This shaft links the two gear stages of a small drive and turns at up to 670 rpm with 0.11 N m. Measured from its middle, it runs in two oiled bronze bushes of 6 mm bore, whose flanges face inward at 39 mm on each side and whose outer ends lie at 43 mm; an acetal wheel, with a hub from 28 to 38.6 mm and 13 mm across, drives it. At the middle it must drive a soft steel gear of 66 teeth, module 1, profile shift -0.35 and 8 mm wide, at 39 mm centres and 5.5:1, and that gear carries rollers on both faces which sweep out to 29 mm from its axis; 1,500 a year.

The ratio calls for 12 teeth, so I cut them straight into the shaft and save a joint. A profile shift of +0.35 avoids undercut, and the gear's -0.35 lets the two mesh at 39 mm. The teeth are 10 mm wide, 1 mm more than the gear on each side.

The shaft beside them is 9.5 mm, just under the 10.2 mm root circle, so the hob runs out freely. It also stays 5 mm clear of the sweeping rollers.

At one end an 8 mm seat with a flat 3 mm from the axis drives the wheel. A shoulder at 28 mm and the bush's flange shut the wheel in, so it needs no screw. The body ends 0.2 mm short of each flange, and the journals are 5.96 mm in the 6 mm bushes.

Each of these teeth works 5.5 times as often as one on the big gear. The shaft is therefore of C45, turned, hobbed and milled, then hardened and ground.

The model, in FreeCAD:

```python
"""Layshaft."""

import math
import FreeCAD as App
import Part
from FreeCAD import Vector

PLAY = 0.2  # end float to each bush's flange
PLATE_T = 2
OUTER = 43
INNER = OUTER - PLATE_T
SLOW_MODULE = 1
PINION_TEETH = 12
SHIFT, BACKLASH = 0.35, 0.1
LAY_PINION_W = 10
BUSH_BORE = 6
BUSH_FLANGE_T = 2
LAY_D = 9.5
LAY_SEAT = 8
LAY_FLAT = 3
LAY_SHOULDER = 28
LAY_END = INNER - BUSH_FLANGE_T - PLAY
JOURNAL = BUSH_BORE - 0.04


def sin(a):
    return math.sin(math.radians(a))


def cos(a):
    return math.cos(math.radians(a))


def tan(a):
    return math.tan(math.radians(a))


def polar(r, a):
    return Vector(r * cos(a), r * sin(a), 0)


def revolved(*outline):
    """A turned body about z from corners (radius, z)."""
    points = [Vector(r, 0, z) for r, z in outline]
    profile = Part.Face(Part.makePolygon(points + points[:1]))
    return profile.revolve(Vector(0, 0, 0), Vector(0, 0, 1), 360)


def gear_outline(module, teeth, shift):
    """Involute teeth of 20 degrees, the first on +x."""
    pitch = module * teeth / 2
    base, root, tip = pitch * cos(20), pitch + module * (shift - 1.25), pitch + module * (shift + 1)
    involute = lambda r: math.sqrt((r / base) ** 2 - 1) - math.acos(base / r)
    half = lambda r: math.degrees((module * (math.pi / 2 + 2 * shift * tan(20)) - BACKLASH) / (2 * pitch) + involute(pitch) - involute(r))
    low = max(base, root)
    radii = [low + (tip - low) * f for f in (0, 0.15, 0.4, 0.7, 1)]
    edges = []
    for k in range(teeth):
        a = k * 360 / teeth
        spot = lambda r, turn: polar(r, a + turn)
        for way in (-1, 1):
            flank = Part.BSplineCurve()
            flank.interpolate([spot(r, way * half(r)) for r in radii])
            edges.append(flank.toShape())
            if root < base:
                edges.append(Part.LineSegment(spot(root, way * half(low)), spot(low, way * half(low))).toShape())
        edges.append(Part.Arc(spot(tip, -half(tip)), spot(tip, 0), spot(tip, half(tip))).toShape())
        edges.append(Part.Arc(spot(root, half(low)), spot(root, 180 / teeth), spot(root, 360 / teeth - half(low))).toShape())
    return Part.Face(Part.Wire(Part.sortEdges(edges)[0]))


def layshaft_half(seat):
    """Corners (radius, z) from the pinion out to one end, with or without the lay wheel's seat."""
    body = [(LAY_D / 2, LAY_SHOULDER), (LAY_SEAT / 2, LAY_SHOULDER), (LAY_SEAT / 2, LAY_END - 0.4), (LAY_SEAT / 2 - 0.4, LAY_END)] if seat else [(LAY_D / 2, LAY_END - 0.4), (LAY_D / 2 - 0.4, LAY_END)]
    return [(LAY_D / 2, LAY_PINION_W / 2), *body, (JOURNAL / 2, LAY_END), (JOURNAL / 2, OUTER - 0.4), (JOURNAL / 2 - 0.4, OUTER), (0, OUTER)]


shaft = revolved(*[(r, -z) for r, z in reversed(layshaft_half(False))], *layshaft_half(True))
pinion = gear_outline(SLOW_MODULE, PINION_TEETH, SHIFT)
shaft = shaft.multiFuse([pinion.extrude(Vector(0, 0, way * LAY_PINION_W / 2)) for way in (-1, 1)])
flat = Part.makeBox(2, LAY_D, LAY_END - LAY_SHOULDER, Vector(LAY_FLAT, -LAY_D / 2, LAY_SHOULDER))
shaft = shaft.cut(flat).removeSplitter()

result = shaft
Part.show(result)
```
